On top of a robot's driving base, four of these take the bolts of whatever module is mounted there, 160 a year in all.
- Each stands on a welded frame post: square tube 30 × 30 × 2, top end open, datum z = 0.
- The module's 8 mm steel sill bears on it at z = 10 and is held by an M10 × 25 bolt with a 2 mm washer.
- The four bolts must lie 406 × 612 mm apart, although the welded posts may stray by up to 3 mm.
- A formed plastic cover, up to 3 mm thick, rests round each mount under the sill. Its holes measure 20.5 mm and more. It must be carried but never clamped, as it grows with heat.
- Modules weigh up to 200 kg laden.

Two things sit on this piece at different heights: the cover on a shoulder at z = 6, and the sill on a neck that ends at z = 10. The neck is 4 mm high and the cover 3 mm thick, so the sill bears on steel alone and the cover keeps 1 mm of play. At 20 mm diameter the neck passes the cover's smallest hole.

Below, a 20 mm spigot enters the post's 26 mm bore and floats 3 mm each way. That absorbs the frame's scatter: all four are set in a jig plate and welded last, and the plate then guides the drill for the threads. A 36 mm flange rests on the middle of the tube's four walls and gives the weld its seat.

The thread runs through all 22 mm, and the bolt engages 25 − 10 = 15 mm of it. The piece is round about one axis, so it is turned from 38 mm S235 bar, which welds well.

The part in CadQuery (millimetres):

```python
"""Mount cone. Carries the cover on its shoulder, and takes one of the top module's four M10 bolts.
All four are welded on last, in a jig plate; that plate then guides the drill, here and in the module's sills."""

import cadquery as cq

BASE_H = 352
COVER_SHEET = 3
CONE_NECK = COVER_SHEET + 1  # from the cover's seat to the module's sills, which bear on steel alone
FRAME_TOP = 342


def turned(profile):
    """A body of revolution about z, from corners (diameter, z)."""
    return cq.Workplane("XZ").polyline([(d / 2, z) for d, z in profile]).close().revolve(360, (0, 0), (0, 1))


CONE_D = 20
CONE_H, CONE_SPIGOT = BASE_H - FRAME_TOP, (20, 12)  # the spigot floats 3 each way in its post
CONE_SHOULDER = CONE_H - CONE_NECK
MOUNT_CONE = [(0, -CONE_SPIGOT[1]), (CONE_SPIGOT[0] - 2, -CONE_SPIGOT[1]), (CONE_SPIGOT[0], 1 - CONE_SPIGOT[1]), (CONE_SPIGOT[0], 0), (36, 0), (36, 2), (30, CONE_SHOULDER),
              (CONE_D, CONE_SHOULDER), (CONE_D, CONE_H - 0.5), (CONE_D - 1, CONE_H), (0, CONE_H)]

result = turned(MOUNT_CONE).faces(">Z").workplane().hole(10)
```
